This gearhead housing carries a robot joint's output load to the fixed link. Heights in mm run forwards from its rear face. There it meets a frame with a 58.99 spigot, 2 high, and nine M3 threads on a 75 circle from 20°. A ring gear enters from behind: flange 58.6 from 6 to 8, body 48 up to 15.5. The flange has six 2.9 holes on a 54 circle from 0° and two 2.53 dowel holes at 15° and 195°. A 40x51x5 crossed roller bearing starts at 16.8. A cover ring with a 61.94 pilot, 1.2 high, presses on it from 21.8, through three 2.9 holes on a 56 circle from 0°. The link's six M4 screws, on the same circle from 30°, end between 10.5 and 11.5. The ring gear's torque is 12.8 N m, 38.4 at peak; the tilting moment 16 and 28. Yearly: 1,500.

Ring gear and output bearing must share an axis, so their seats are turned in one chucking, in 6061 aluminium. The bore steps from 59 mm for the frame's spigot to 48 mm for the gear, then opens to 51.01 mm for the bearing. The bearing's seat is 4.9 mm deep, so the cover ring nips the 5 mm bearing by 0.1 mm.

The M4 screws set the outside. They pass the bearing with 0.5 mm to spare, in slots open to its seat, and their threads run from 16.8 down to 10.3 mm. With 2 mm of wall outside the thread the nose comes to 64 mm. 

At peak the ring gear's 38.4 N m would put 38.4 / (2 × 0.027) = 710 N on each of two pressed 2.5 mm dowels. Six M2.5 screws add friction. The rear flange is 3 mm thick, with lugs to 80 mm for the nine M3 screws and flutes between them.

The part in build123d (millimetres):

```python
"""Nose housing."""

import functools
import math
from collections import namedtuple
from build123d import *

Bearing = namedtuple("Bearing", "bore d h flange_d flange_h", defaults=(0, 0))
Tapped = namedtuple("Tapped", "d depth drilled")
PITCH = {2: 0.4, 2.5: 0.45, 3: 0.5, 4: 0.7}
CLEARANCE = {2: 2.4, 2.5: 2.9, 3: 3.4, 4: 4.3}
DRILL_POINT = 140
EDGE, LEAD_IN, FLANGE_CORNER = 0.2, 0.3, 0.5
PRESS = 0.02
SLIP = 0.01
LUG_D, BODY_D = 80, 73
FLUTES = [(36.3, 54), (66, 85), (110.3, 129.7), (154.5, 174)]  # degrees from +x, mirrored about it
FLUTE_R, LUG_EDGE_R = 3.2, 1
BAND_SCREW_R = 37.5
FRONT_SCREW_ANGLES = range(20, 360, 40)
NOSE_D, NOSE_FLANGE_H, NOSE_AND_RING_H = 64, 3, 24.5
NOSE_BORE, NOSE_STEP = 59, 8
FRONT_RIM_H = 1.5
FRONT_RING_H, FRONT_PILOT_D, FRONT_SEAM = 2.7, 62, 0.2
FRONT_NIP = 0.1  # the seat is shallower than the bearing, so that the front ring clamps it
MOUNT_R, MOUNT_ANGLES, MOUNT_TAP = 28, range(30, 360, 60), Tapped(4, 6.5, 7.6)
MOUNT_RELIEF_W, MOUNT_RELIEF_IN = 5, 1.2  # the screws pass the bearing in open slots, and their threads begin below it
FRONT_RING_SCREW_ANGLES = range(0, 360, 120)
FRONT_RING_TAP = Tapped(2.5, 6, 6.7)
SECOND_RING_D = 48
SECOND_RING_SCREW_R = 27
SECOND_RING_SCREW_ANGLES = range(0, 360, 60)
RING_TAP = Tapped(2.5, 4.7, 5.4)
RING_DOWEL_D = 2.5
RING_DOWEL_DEPTH = 6.2
RING_DOWEL_ANGLES = (15, 195)
OUTPUT_BEARING = Bearing(40, 51, 5)  # crossed rollers, CRBT405A; the tilting moment permitted is 16 N m turning and 28 N m at peak
NOSE_H = NOSE_AND_RING_H - FRONT_RIM_H - FRONT_SEAM
NOSE_SEAT = NOSE_AND_RING_H - FRONT_RING_H - OUTPUT_BEARING.h
NOSE_FACE = NOSE_SEAT + OUTPUT_BEARING.h - FRONT_NIP
OUTPUT_SEAT_D = OUTPUT_BEARING.d + SLIP
REAMER_LEAD = 0.5
RING_DOWEL_SEAT_D = RING_DOWEL_D - PRESS


def polar(radius, angle):
    return radius * math.cos(math.radians(angle)), radius * math.sin(math.radians(angle))


def pattern(radius, angles, *z):
    return [(*polar(radius, angle), *z) for angle in angles]


NOSE_PROFILE = (
    [(LUG_D / 2, 0), (LUG_D / 2, NOSE_FLANGE_H), (NOSE_D / 2, NOSE_FLANGE_H), (NOSE_D / 2, NOSE_H, EDGE)],
    [(NOSE_BORE / 2, 0, LEAD_IN), (NOSE_BORE / 2, NOSE_STEP), (SECOND_RING_D / 2, NOSE_STEP, FLANGE_CORNER + 0.1), (SECOND_RING_D / 2, NOSE_SEAT),
     (OUTPUT_SEAT_D / 2, NOSE_SEAT), (OUTPUT_SEAT_D / 2, NOSE_FACE, LEAD_IN), (FRONT_PILOT_D / 2, NOSE_FACE), (FRONT_PILOT_D / 2, NOSE_H, EDGE)])


def corners(profile):
    """The closed half section of a profile, with its chamfers drawn out."""
    loop, points = profile[0] + profile[1][::-1], []
    for before, (r, z, *size), after in zip(loop[-1:] + loop, loop, loop[1:] + loop):
        for towards in (before, after) if size else ():
            share = size[0] / math.dist((r, z), towards[:2])
            points.append((r + (towards[0] - r) * share, z + (towards[1] - z) * share))
        if not size:
            points.append((r, z))
    return points


def half_section(profile):
    with BuildSketch(Plane.XZ) as sketch:
        with BuildLine():
            Polyline(corners(profile), close=True)
        make_face()
    return sketch.sketch


def point_h(d):
    return d / 2 / math.tan(math.radians(DRILL_POINT / 2))


@functools.cache
def tapped_hole(tap):
    """A blind thread and the drilled hole under it, from z = 0 downward."""
    r, core = tap.d / 2, tap.d - PITCH[tap.d]
    with BuildPart() as hole:
        revolve(half_section(([(core / 2, -tap.drilled), (core / 2, -tap.depth), (r, -tap.depth), (r, -EDGE), (r + EDGE, 0)],
                              [(0, -tap.drilled - point_h(core)), (0, 0)])), Axis.Z)
    return hole.part


@functools.cache
def reamed_hole(d, depth):
    """A blind reamed hole, drilled 0.1 smaller and a little deeper."""
    r, core, drilled = d / 2, round(d - 0.1, 1), depth + REAMER_LEAD
    with BuildPart() as hole:
        revolve(half_section(([(core / 2, -drilled), (core / 2, -depth), (r, -depth), (r, -EDGE), (r + EDGE, 0)],
                              [(0, -drilled - point_h(core)), (0, 0)])), Axis.Z)
    return hole.part


def on_circle(vertices, d):
    return [v for v in vertices if abs(math.hypot(v.X, v.Y) - d / 2) < 1e-4 and abs(v.Y) > 1]


@functools.cache
def band_outline():
    flute_path_r = BODY_D / 2 + FLUTE_R
    inset = math.degrees(FLUTE_R / flute_path_r)
    with BuildSketch() as sketch:
        Circle(LUG_D / 2)
        for start, end in FLUTES + [(-end, -start) for start, end in FLUTES]:
            SlotArc(Edge.make_circle(flute_path_r, start_angle=start + inset, end_angle=end - inset), 2 * FLUTE_R, mode=Mode.SUBTRACT)
        fillet(on_circle(sketch.vertices(), LUG_D), LUG_EDGE_R)
    return sketch.sketch


def mount_reliefs():
    with BuildSketch() as sketch:
        with Locations(*round_about(MOUNT_R - MOUNT_RELIEF_IN / 2, MOUNT_ANGLES, 0)):
            SlotCenterToCenter(MOUNT_RELIEF_IN, MOUNT_RELIEF_W)
    return sketch.sketch


def from_behind(z, points):
    """Places for holes and screws that go in from the rear."""
    return [Location((x, y, z), (180, 0, 0)) for x, y in points]


def at(z, x=0, y=0, turn=0):
    return Location((x, y, z), (0, 0, turn))


def round_about(radius, angles, z):
    return [at(z, *polar(radius, angle), angle) for angle in angles]


with BuildPart() as nose:
    revolve(half_section(NOSE_PROFILE), Axis.Z)
    extrude(band_outline(), NOSE_H, mode=Mode.INTERSECT)
    chamfer([edge for face in nose.faces().filter_by(Plane.XY).sort_by(Axis.Z)[:2] for edge in face.outer_wire().edges()], EDGE)
    with Locations(*pattern(BAND_SCREW_R, FRONT_SCREW_ANGLES)):
        Hole(CLEARANCE[3] / 2)
    extrude(Plane.XY.offset(NOSE_SEAT) * mount_reliefs(), NOSE_H, mode=Mode.SUBTRACT)
    with Locations(*pattern(MOUNT_R, MOUNT_ANGLES, NOSE_SEAT)):
        add(tapped_hole(MOUNT_TAP), mode=Mode.SUBTRACT)
    with Locations(*pattern(MOUNT_R, FRONT_RING_SCREW_ANGLES, NOSE_FACE)):
        add(tapped_hole(FRONT_RING_TAP), mode=Mode.SUBTRACT)
    with Locations(*from_behind(NOSE_STEP, pattern(SECOND_RING_SCREW_R, SECOND_RING_SCREW_ANGLES))):
        add(tapped_hole(RING_TAP), mode=Mode.SUBTRACT)
    with Locations(*from_behind(NOSE_STEP, pattern(SECOND_RING_SCREW_R, RING_DOWEL_ANGLES))):
        add(reamed_hole(RING_DOWEL_SEAT_D, RING_DOWEL_DEPTH), mode=Mode.SUBTRACT)

result = nose.part
```
